This housing hangs under the robot's floor, holds one gearmotor and carries the wheel's inner bearing. Forty a year.

x is outboard from the robot's centre; heights are from the wheel's axis.
- **Floor:** underside at +30. Spigots 8 mm across and 3 long at x = 114 and 143. Holes for M4 at x = 100 and 126, 17.5 mm each side.
- **Gearmotor:** 36 mm across, 64 long, face at x = 157.5, pilot 22 × 2, four M3 threads on a 31 mm circle. Its plugs sit on top of its rear end, and some have a brake behind. It goes in from inboard.
- **Bearing:** 6802 (15 × 24 × 5), outer face at x = 168, in line with the motor.
- **Retainer:** aluminium ring 38 mm across and 1.21 mm thick, bore 21.5 mm, on the housing's outer face at x = 168. It keeps the bearing from moving outboard, and the motor's four screws hold it.
- **Wheel:** its hollow, 40 mm in radius, covers everything beyond x = 155.

The bearing brings up to 190 N across and 57 N of thrust, and the motor twists with 5.5 N m. Its winding may reach 85 °C. Kerbs: nothing below -30.

The hot motor decides the material: I print in ASA, which keeps its stiffness better than PETG near a winding at 85 °C.

Motor and bearing must share one axis, so both sit in the same 10.5 mm face plate. The pilot's bore, 22.1 mm, and the bearing's seat, 23.92 mm and 5 mm deep, are bored in one set-up after printing. The step between them is the bearing's shoulder. The plate is printed downwards, so the bore stands upright.

Inside the wheel, the plate is trimmed to a radius of 35 mm, which leaves 5 mm all round. The motor's four screws pass through it; at 5.5 N m each takes about 90 N.

Behind lies a pocket 36.3 mm square, whose corners leave air round the motor. Two small screws steady the can. The underside is cut away below a hood, so the motor's tail can cool and its plugs can be reached. Inserts and spigot holes are in the thick top.

The model, in FreeCAD:

```python
"""Motor housing. x is the brief's; z counts from the ground, so the wheel's axis lies at z = 60."""

import FreeCAD as App
import Part
from FreeCAD import Vector
import math

gap = 0.2
axle_z = 60
seam_w = 0.7
seam_t = 0.4
foot_x1 = 153
bolt_y = 17.5  # the floor's screws, each side of the motor's axis
rim_r = 49
dish_r = 40
inboard_d = 24
inboard_w = 5
inboard_x = 163
inboard_seat_d = inboard_d - 0.08
motor_x = 157.5
gearhead_d = 36
gearhead_l = 34
can_d = 35
can_l = 24
motor_circle = 31
motor_boss_d = 22
socket_lug_w = 20
housing_w, housing_x0, housing_z0, housing_x1 = 46, 122, 40, inboard_x + inboard_w
hood_x0, hood_z = 92, 78  # the motor's tail shows below the hood
pocket_w, pocket_r = gearhead_d + 0.3, 8  # the pocket's corners leave air round the motor
steady_x, steady_tilt, steady_l = 118, 22, 8  # two screws lean down on the motor's can
steady_r = can_d / 2 + steady_l - 0.5
housing_bolt_x = (100, 126)
housing_seams = [[(housing_x0, axle_z), (132, axle_z), (145, 70)], [(108, 75), (150, 75)]]  # (x, z) on both flanks
spigot_x = (114, 143)
spigot_d = 8
spigot_hole_l = 7
floor_z = 90
clearance_d = {2.2: 2.6, 2.9: 3.4, 3: 3.4, 4: 4.5, 5: 5.5}
X, Z = Vector(1, 0, 0), Vector(0, 0, 1)
SIDES = (1, -1)


def at(x, y, z, way=Z):
    """A place: its point, and the way out of the material."""
    return Vector(x, y, z), way


def raised(places, by):
    return [(point + way * by, way) for point, way in places]


MOTOR = at(motor_x, 0, axle_z, X)
MOTOR_HOLES = [at(motor_x, motor_circle / 2 * math.cos(math.radians(a)),
                  axle_z + motor_circle / 2 * math.sin(math.radians(a)), X) for a in (45, 135, 225, 315)]
tilt = math.radians(steady_tilt)
STEADY_HOLES = raised([at(steady_x, 0, axle_z, Vector(0, s * math.cos(tilt), math.sin(tilt))) for s in SIDES], steady_r)
SPIGOTS = [at(x, 0, floor_z) for x in spigot_x]
HOUSING_HOLES = [at(x, s * bolt_y, floor_z) for x in housing_bolt_x for s in SIDES]


def holes(places, d, depth):
    return [Part.makeCylinder(d / 2, depth, point, way * -1) for point, way in places]


def lead_ins(places, d, size=0.4):
    return [Part.makeCone(d / 2 + size, d / 2, size, point, way * -1) for point, way in places]


def insert_holes(places, thread, length):
    """For the shop's stock of heat-set inserts, whose hole is 1 over the thread."""
    return holes(places, thread + 1, length + 1.5)


def slot(a, b, y):
    """One straight run of a seam, from a to b in (x, z), cut seam_t deep from y on."""
    a, b = Vector(a[0], y, a[1]), Vector(b[0], y, b[1])
    along = (b - a).normalize() * (seam_w / 2)
    side = Vector(-along.z, 0, along.x)
    outline = [
        Part.LineSegment(a + side, b + side),
        Part.Arc(b + side, b + along, b - side),
        Part.LineSegment(b - side, a - side),
        Part.Arc(a - side, a - along, a + side),
    ]
    return Part.Face(Part.Wire([c.toShape() for c in outline])).extrude(Vector(0, seam_t, 0))


plate = housing_x1 - motor_x
seat = raised([MOTOR], plate)

profile = [(hood_x0, floor_z), (hood_x0, hood_z), (housing_x0, axle_z), (housing_x0, housing_z0),
           (housing_x1, housing_z0), (housing_x1, floor_z), (hood_x0, floor_z)]
section = Part.Face(Part.makePolygon([Vector(x, -housing_w / 2, z) for x, z in profile]))
housing = section.extrude(Vector(0, housing_w, 0))
bottom_edges = [e for e in housing.Edges
                if e.BoundBox.ZMax < housing_z0 + 0.1 and e.BoundBox.YLength < 0.1]
housing = housing.makeChamfer(1, bottom_edges)

# clears the inside of the wheel
wheel_center = Vector(foot_x1, 0, axle_z)
wheel = Part.makeCylinder(rim_r, housing_x1 - foot_x1, wheel_center, X)
wheel = wheel.cut(Part.makeCylinder(dish_r - 5, housing_x1 - foot_x1, wheel_center, X))

pocket = Part.makeBox(motor_x - hood_x0, pocket_w, pocket_w,
                      Vector(hood_x0, -pocket_w / 2, axle_z - pocket_w / 2))
pocket = pocket.makeFillet(pocket_r, [e for e in pocket.Edges if e.BoundBox.XLength > 1])

lug_x1 = motor_x - gearhead_l - can_l + 1
lug_room = Part.makeBox(lug_x1 - hood_x0, socket_lug_w + 2, floor_z - axle_z,
                        Vector(hood_x0, -socket_lug_w / 2 - 1, axle_z))

cuts = [wheel, pocket, lug_room]
# The motor's pilot and the bearing's seat lie in one bore, and the step between them is the bearing's shoulder
cuts += holes(seat, motor_boss_d + 0.1, plate)
cuts += holes(seat, inboard_seat_d, inboard_w)
cuts += lead_ins(seat, inboard_seat_d)
cuts += lead_ins([at(motor_x, 0, axle_z, X * -1)], motor_boss_d + 0.1)
cuts += holes(raised(MOTOR_HOLES, plate), clearance_d[3], plate)
cuts += insert_holes(HOUSING_HOLES, 4, 8)
cuts += holes(SPIGOTS, spigot_d + gap, spigot_hole_l)
cuts += holes(raised(STEADY_HOLES, 4), 7, 4)  # the screws reach the motor before their heads seat
cuts += holes(STEADY_HOLES, 4, steady_l)
for y in (-housing_w / 2, housing_w / 2 - seam_t):
    for seam in housing_seams:
        for a, b in zip(seam, seam[1:]):
            cuts.append(slot(a, b, y))

for tool in cuts:
    housing = housing.cut(tool)

result = housing.removeSplitter()
Part.show(result)
```
